An underwater vehicle stands on deck on six upright feet of 3 mm stainless plate, which lie square across the skid's runners and rest on the floors of its sample trays. Each foot is stiff sideways but weak fore and aft, where its stem is only 30 mm wide up to 86 mm above the tray's floor, and this part must brace it in that direction: the runner is a 25.4 mm tube with its underside 109 mm above the tray's floor, and the brace may reach along it on one side of the foot. If the vehicle slides as it lands on two feet, each carries 1.6 kN downward and 0.8 kN fore and aft at the floor; samples share the tray, salt water is everywhere, and 150 are needed a year.

Alone, the foot's 30 × 3 mm stem would have to bear 0.8 kN at a lever of 86 mm. That is 69 N m on a section modulus of 46 mm³, and it would fold flat. A plate standing along the runner, welded to the foot's middle, turns the pair into a T.

The bending grows from nothing at the floor to its most at the runner, so the gusset does too: 12 mm wide at the bottom and 55 mm at the top. The worst place is about 28 mm up, where it is 24 mm wide and sees 6 × 800 × 28 / (3.04 × 24²) = 77 MPa, or about 130 with the whole downward load, against 170 for 316L. The narrow foot also leaves the tray's floor free for samples.

It is laser-cut from 3.04 mm 316L sheet, as thick as the foot, so the weld heats both evenly.

The part in build123d (millimetres):

```python
"""Bridge gusset.

X runs along the runner from the foot's face, and Y up from the underside of the tray's floor, 1.9 mm below the face that the foot stands on.
"""

from build123d import *

SHEET = 3.04
SKID_D = 25.4
SKID_LOW = 125
TRAY_T = 1.9
STRAP_T = 1.5
BRIDGE_GUSSET = 55


def profile(points, plane=Plane.XY):
    """A sketch through the corners (u, v) or (u, v, radius)."""
    with BuildSketch(plane) as sketch:
        Polygon(*[p[:2] for p in points], align=None)
        for u, v, *radius in points:
            if radius:
                fillet(sketch.vertices().sort_by_distance((u, v))[0], radius[0])
    return sketch.sketch


# Stands along the runner and makes a T of each foot, which then bears a sliding set-down
top = SKID_LOW - SKID_D / 2 - STRAP_T
with BuildPart() as part:
    extrude(profile([(0, TRAY_T), (12, TRAY_T, 3), (BRIDGE_GUSSET, top - 8, 4), (BRIDGE_GUSSET, top), (0, top)]), SHEET)

result = part.part
```
